A small servo stands upright on a robot's moving platform and needs a housing against dust and splashes (IP54). Heights are from the flange that it stands on.

The flange is 66 mm across. The servo's base plate is 41 mm square with 6 mm corner radii, and the servo reaches 71 mm up. Its plug on top, 14 mm square and centred 8 mm off the axis on the side away from the socket, reaches 76 mm. A 1 mm rubber gasket, squeezed to 0.8, lies on the flange. Three M3 screws come up through it on a 30 mm radius, 120 degrees apart.

Midway between two of these screws, the side takes an angled cable socket with an M14 x 1 thread and a 17 mm hexagon, 24 mm up. An M3 earth screw is needed inside, where it can't leak. The part rides at up to 3.5 g and should help to cool the motor. We build 300 a year, without money for a press tool.

Three hundred a year doesn't pay for a drawing tool, so I turn the housing from a sawn 6061 slug. Aluminium is light and carries the motor's heat away.

The base plate's corners reach 26.5 mm from the axis, so the bore is 54 mm. Outside, the wall tapers from 66 mm across at the foot to 61 mm near the top. It is about 6 mm thick at the foot, where the three M3 threads run up into it, and 3.6 mm near the top, where it only encloses.

The inside roof is 77 mm up, 1 mm over the plug. The roof itself is 8 mm thick, so that the earth screw has a blind thread and no hole goes through. Outside, its edge is rounded by 14 mm.

A 21 mm flat is milled into the side for the socket's hexagon and seal, with the M14 x 1 thread in its middle.

The model, in build123d:

```python
"""Can. z = 0 lies 6 mm below the flange face from which the heights are given, so the can's foot is at z = 6.8."""

import functools
import math
from collections import namedtuple
from build123d import *

SQUEEZE = 0.8
PORT_SPOT_D = 21
PLATE_R = 33
NOSE_FLANGE_T = 6
POST_R = 30
CAN_TOP_Z, CAN_TOP_R, CAN_EDGE, CAN_GASKET_T = 91, 30, 14, 1
CAN_Z = NOSE_FLANGE_T + SQUEEZE * CAN_GASKET_T
CAN_BORE, ROOF_Z, ROOF_EDGE, CAN_EARTH_AT = 54, 83, 9, (-4, 7)  # the roof is thick and bare inside, for the can's own earth screw
ENTRY_Z, ENTRY_Y, ENTRY_TURN = 30, 30.4, 60  # the socket faces midway between two of the foot's screws
POWER_M, SIGNAL_M, PORT_M = 20, 16, 14
PITCH = {3: 0.5, 4: 0.7, 5: 0.8, 6: 1, 10: 1.5, PORT_M: 1, SIGNAL_M: 1.5, POWER_M: 1.5}
UP = (0, 0, 1)
Bore = namedtuple("Bore", "at along d depth tap thread reamed sink", defaults=(0, 0, False, 0))


def polar(r, turn):
    return r * math.cos(math.radians(turn)), r * math.sin(math.radians(turn))


def ring_of(r, count, start=0):
    return [polar(r, start + 360 * k / count) for k in range(count)]


def spun(point, turn):
    return tuple(Vector(*point).rotate(Axis.Z, turn))


def tapped(at, along, m, thread, through=False):
    return Bore(at, along, round(m - PITCH[m], 2), thread if through else thread + 3 * PITCH[m], m, thread)


def drill(bores):
    """Takes these holes out of the piece that is being built."""
    for width, length in (("d", "depth"), ("tap", "thread")):
        if pins := [Solid.make_cylinder(getattr(b, width) / 2, getattr(b, length), Plane(b.at, z_dir=b.along)) for b in bores if getattr(b, width)]:
            add(pins, mode=Mode.SUBTRACT)
    if sinks := [Solid.make_cone(b.sink / 2, 0.5, b.sink / 2 - 0.5, Plane(b.at, z_dir=b.along)) for b in bores if b.sink]:
        add(sinks, mode=Mode.SUBTRACT)


def corner(sketch, x, y):
    return sketch.vertices().sort_by_distance((x, y, 0))[0]


POSTS = ring_of(POST_R, 3)
CAN_TURN = ENTRY_TURN - 90  # can and motor are built with the socket's side along +y
CAN_BORES = [tapped(spun((x, y, CAN_Z), -CAN_TURN), UP, 3, 7) for x, y in POSTS] + [tapped((*CAN_EARTH_AT, ROOF_Z), UP, 3, 4.5)]
ENTRY_BORE = tapped((0, ENTRY_Y, ENTRY_Z), (0, -1, 0), PORT_M, 4.5, through=True)
ENTRY_SPOT = Bore(ENTRY_BORE.at, (0, 1, 0), PORT_SPOT_D, PLATE_R - ENTRY_Y)


@functools.cache
def can_section(inside):
    """Half the can's outside, or of its room"""
    foot_r, top_r, top, edge = (CAN_BORE / 2, CAN_BORE / 2, ROOF_Z, ROOF_EDGE) if inside else (PLATE_R, CAN_TOP_R, CAN_TOP_Z, CAN_EDGE)
    with BuildSketch() as half:
        Polygon((0, CAN_Z), (foot_r, CAN_Z), (top_r, top), (0, top), align=None)
        fillet(corner(half, top_r, top), edge)
    return half.face()


outside, inside = can_section(False), can_section(True)
with BuildPart() as can:
    with BuildSketch(Plane.XZ):
        add(outside)
        add(inside, mode=Mode.SUBTRACT)
    revolve(axis=Axis.Z)
    drill(CAN_BORES + [ENTRY_BORE, ENTRY_SPOT])

result = can.part
```
